- One of two equal side plates of the first section of a folding demolition arm.
- Datum: the shoulder's axis; x toward the elbow, y up.
- Shoulder: a bush housing, 70 mm in diameter, passes through and is welded in.
- Elbow: 40 mm pin at (500, 0). A ring, 78 mm across and 8 mm thick, is welded round it on the outer face and takes this pin's locking screw.
- Lift cylinder: 40 mm pin at (-125, 64). Fold cylinder: 40 mm pin at (-28, 112). Both eyes are 106 mm wide and lie between the plates. These two pins must not turn.
- Each cylinder can reach 100 kN at its relief pressure, shared by the two plates.
- On the outer face: a hose clamp with one M8 screw at (290, 0), and, on one of the two plates only, a sensor with two M5 screws at (135, -2) and (185, -2).
- Hammer shocks, dust.
- Six a year.

Four parallel axes have to keep their distances, so I let the laser place them all in one plate. Both sides come from the same file; the sensor's threads stay empty in one of them.

The three 40 mm holes are drawn at their finished size, and the laser can't finish them: in 12 mm plate it leaves them tapered and a tenth or more off, and welding shifts the plates. Before the plate is cut, these holes must go down to 38 mm in the laser's file; they are then bored to 40 mm through both plates after welding, to suit the pins.

The cylinder pins set the thickness. Each plate gets 50 kN; in 12 mm of S355 that is 50,000/(40 × 12) = 104 MPa of bearing. The eyes have a radius of 42 mm, so 22 mm of steel stays round each hole: 50,000/(2 × 22 × 12) = 95 MPa.

The outline is a belt round the four axes. On top it dips in a 120 mm radius behind the cylinder eyes, so there is no sharp corner where the shape changes from tall to slim. About 100 mm of depth remains there.

The shoulder hole is 70.3 mm, which lets the housing slide in before welding, with 17 mm of plate round it. M6 threads beside the two cylinder pins take their locking screws. The clamp and sensor screws have threads in the plate too, so nothing is needed inside the closed arm.

The model, in CadQuery:

```python
"""Arm 1 side."""

import math
import cadquery as cq

SIDES = (-1, 1)


def polar(length, angle, start=(0, 0)):
    return (start[0] + length * math.cos(math.radians(angle)), start[1] + length * math.sin(math.radians(angle)))


KEEPER, KEEPER_OUT = 6, 7.5  # the screw, and how far it stands from the shank
ARM_1 = 500
LIFT_EYE, FOLD_BASE = polar(140, 153), polar(540, 168, (ARM_1, 0))  # on arm 1
HEARTS = {"turret": (0, -620), 1: (200, 20), 2: (440, 0), 3: (40, 0), "cradle": (0, -100)}  # the pins' screws lie toward these
BOXES = {1: (66, 12, 8, (48, 383, 31), (45, 368, -36)),
         2: (52, 15, 6, (185, 768, 24), (300, 800, -63)),
         3: (35, 8, 6, (100, 830, 38), (-85, 700, -34))}
BUSHES = {40: (48, 40, 58), 25: (31, 25, 40)}  # pin: outside, length, collar
BOSS_WALL = 11
CLAMPS = {1: [(290, 0)], 2: [(250, -18), (620, -18)], 3: [(303, 0), (561, 0)]}
SENSORS = {1: (160, -2), 2: (440, -20), 3: (432, 0)}
SENSOR_PITCH = 50


def belt(circles):
    """The outline that a belt takes anticlockwise round circles (x, y, radius); it passes inside those of negative radius."""
    normals, arcs = [], []
    for a, b in zip(circles, circles[1:] + circles[:1]):
        dx, dy = b[0] - a[0], b[1] - a[1]
        normals.append(math.degrees(math.atan2(dy, dx) - math.acos((a[2] - b[2]) / math.hypot(dx, dy))))
    for k, (x, y, r) in enumerate(circles):
        turn = (normals[k] - normals[k - 1]) % 360 - 360 * (r < 0)
        arcs.append([polar(r, normals[k - 1] + turn * f, (x, y)) for f in (0, 0.5, 1)])
    entry, middle, leave = arcs[0]
    outline = cq.Workplane("XY").moveTo(*entry).threePointArc(middle, leave)
    for entry, middle, leave in arcs[1:]:
        outline = outline.lineTo(*entry).threePointArc(middle, leave)
    return outline.close()


def plate(outline, thickness, *drilled):
    """A flat piece on z = 0: its outline, then (points, diameter) for each size of hole."""
    part = outline.extrude(thickness)
    for points, diameter in drilled:
        part = part.faces(">Z").workplane(origin=(0, 0, 0)).pushPoints(points).hole(diameter)
    return part


def keepers(heart, *pins):
    """The tapped holes for the screws that keep pins, each (place, diameter); they lie toward the plate's heart."""
    points = []
    for at, d in pins:
        angle = math.degrees(math.atan2(heart[1] - at[1], heart[0] - at[0]))
        points.append(polar(d / 2 + KEEPER_OUT, angle, at))
    return points, KEEPER


def arm_side(number, circles, *drilled):
    u, v = SENSORS[number]
    return plate(belt(circles), BOXES[number][1], *drilled, (CLAMPS[number], 8), ([(u + s * SENSOR_PITCH / 2, v) for s in SIDES], 5))


def boss_d(d):
    return BUSHES[d][0] + 2 * BOSS_WALL


result = arm_side(
    1,
    [(0, 0, 52), (ARM_1, 0, 50), (190, 170, -120), (*FOLD_BASE, 42), (*LIFT_EYE, 42)],
    ([(0, 0)], boss_d(40) + 0.3),
    ([(ARM_1, 0), FOLD_BASE, LIFT_EYE], 40),
    keepers(HEARTS[1], (FOLD_BASE, 40), (LIFT_EYE, 40)),
)
```
